The robot's white head has a slot for its left eye, and this part fills it in black. The head is a ball of 215 mm radius with a 3.5 mm wall.

Seen from straight ahead, the slot is upright, 11 mm wide and 65 mm high with round ends. Its centre is 94 mm to the robot's left of the ball's centre and 40 mm above it. The slot is cut straight from front to back, so it meets the wall at a slant.

The eye should look flush from outside, with no visible fixing, and must not be pushed out or in by a child's finger. It is fitted from inside before the head is closed. Nothing behind limits its depth. Needed: 300 a year.

Flush on a ball and cut at a slant, the eye has no flat front or back, and 300 a year will not pay for a mould. I print it in black resin, face up, which gives a fine surface and colour throughout.

The plug follows the slot with 0.2 mm of gap all round, and its front is part of the same 215 mm ball. Its sides run straight from front to back like the slot's, so it slides in from behind.

A lip 4 mm wider all round lies against the inside of the wall, with 0.1 mm left for glue. It hides the fixing and stops the eye from coming out forwards, while the bond resists a push from outside. The lip is 1.5 mm thick, and plug and lip together are about 5 mm deep, enough to be stiff.

The model, in CadQuery:

```python
"""Left eye. The origin is on the floor, 690 mm below the ball's centre; the robot faces -y, its left is +x and z is up."""

import cadquery as cq

WALL = 3.5  # formed shells
BOND = 0.1  # glue line
BASE_R = 248
HEAD_R = 215
HEAD_Z = 690
EYE_X, EYE_Z, EYE_W, EYE_H = 94, 730, 11, 65
INLAY_LIP, INLAY_BACK = 4, 1.5


def head_body(out):
    """The ball of the head."""
    return cq.Workplane("XY", origin=(0, 0, HEAD_Z)).sphere(HEAD_R + out)


def eye_prism(grow=0):
    return (
        cq.Workplane("XZ", origin=(0, -100, 0))
        .center(EYE_X, EYE_Z)
        .slot2D(EYE_H + 2 * grow, EYE_W + 2 * grow, 90)
        .extrude(BASE_R)
    )


lip = eye_prism(INLAY_LIP).intersect(head_body(-WALL - BOND))
piece = (
    eye_prism(-2 * BOND)
    .intersect(head_body(0))
    .union(lip)
    .cut(head_body(-WALL - BOND - INLAY_BACK))
)

result = piece
```
